Design the top and sides of a cover over an ultrasonic transducer. The cover rides on a press that runs to and fro 50 times a minute, at about 10 m/s². Measure from the cover's open front edge and the transducer's axis.

The front slips over a holder 156 mm square, with its corners rounded to 3 mm. The holder's top edge has M4 threads 5 mm back, at ±40 mm. A welded-in tray of 1.5 mm steel forms the floor and the rear wall. It is 156.4 mm wide, its floor's upper side is 78.2 mm below the axis, and its rear wall ends 282 mm back. That wall reaches 78.2 mm above the axis, and its two top corners are cut off by 1.5 mm at 45°.

A fan in that wall cools the transducer, which begins 91 mm back. The air has to leave through the top near there, and no finger may get in. The top also needs a 36 mm hole, 222 mm back on the centre line, for a standard grommet or plug.

Quantity: 30 a year.

Since the tray is steel and gets welded in, the hood is steel too: DC01, 1.5 mm, laser-cut, folded, and painted after welding. One sheet with two bends makes top and sides, so the only seams are those to the tray.

Inside it is 156.4 mm wide, which gives 0.4 mm of play over the holder. The sides run down to the underside of the tray's floor and back to its rear wall, so the weld runs along plain corners.

Fourteen slots of 48 x 4 mm lie between 72 and 184 mm back, over the front of the transducer. They open about 2600 mm² for the air, and 4 mm is too narrow for a finger. Two 4.5 mm holes take the screws into the holder, and the 36 mm hole is cut in the same laser pass. The cover is light, so two screws in the top are enough on this side.

The part in CadQuery (millimetres):

```python
"""Stack hood. Top and sides of the transducer's cover; it runs back from x = 0 toward -x, and the transducer's axis is y = z = 0."""

import cadquery as cq

CLEAR = {3: 3.4, 4: 4.5, 5: 5.5, 6: 6.6, 8: 9, 10: 11}
HOLDER_W = 156
COVER_L, COVER_T, COVER_IN = 282, 1.5, HOLDER_W + 0.4
COVER_SCREWS, COVER_SCREW_X, COVER_PORT_X = (-40, 40), -5, -222
GROMMET_HOLE = 36


def folded_block(width, height, radius):
    """Block the length of the cover, standing on its lower edge, with its two long top edges rounded."""
    return (
        cq.Workplane("XY", origin=(-COVER_L, 0, -half - COVER_T))
        .box(COVER_L, width, height, centered=(False, True, False))
        .edges("|X and >Z")
        .fillet(radius)
    )


half = COVER_IN / 2

# Folded sheet with an inner radius of one thickness
hood = folded_block(COVER_IN + 2 * COVER_T, COVER_IN + 2 * COVER_T, 2 * COVER_T).cut(
    folded_block(COVER_IN, COVER_IN + COVER_T, COVER_T)
)

# Openings in the top: vents, cable port and screws
top = cq.Workplane("XY", origin=(0, 0, half))
vents = top.center(-128, 0).rarray(18, 68, 7, 2).slot2D(48, 4, 90).extrude(COVER_T)
port = (
    cq.Workplane("XY", origin=(COVER_PORT_X, 0, half))
    .circle(GROMMET_HOLE / 2)
    .extrude(COVER_T)
)
screws = (
    cq.Workplane("XY", origin=(0, 0, half))
    .pushPoints([(COVER_SCREW_X, y) for y in COVER_SCREWS])
    .circle(CLEAR[4] / 2)
    .extrude(COVER_T)
)

result = hood.cut(vents).cut(port).cut(screws)
```
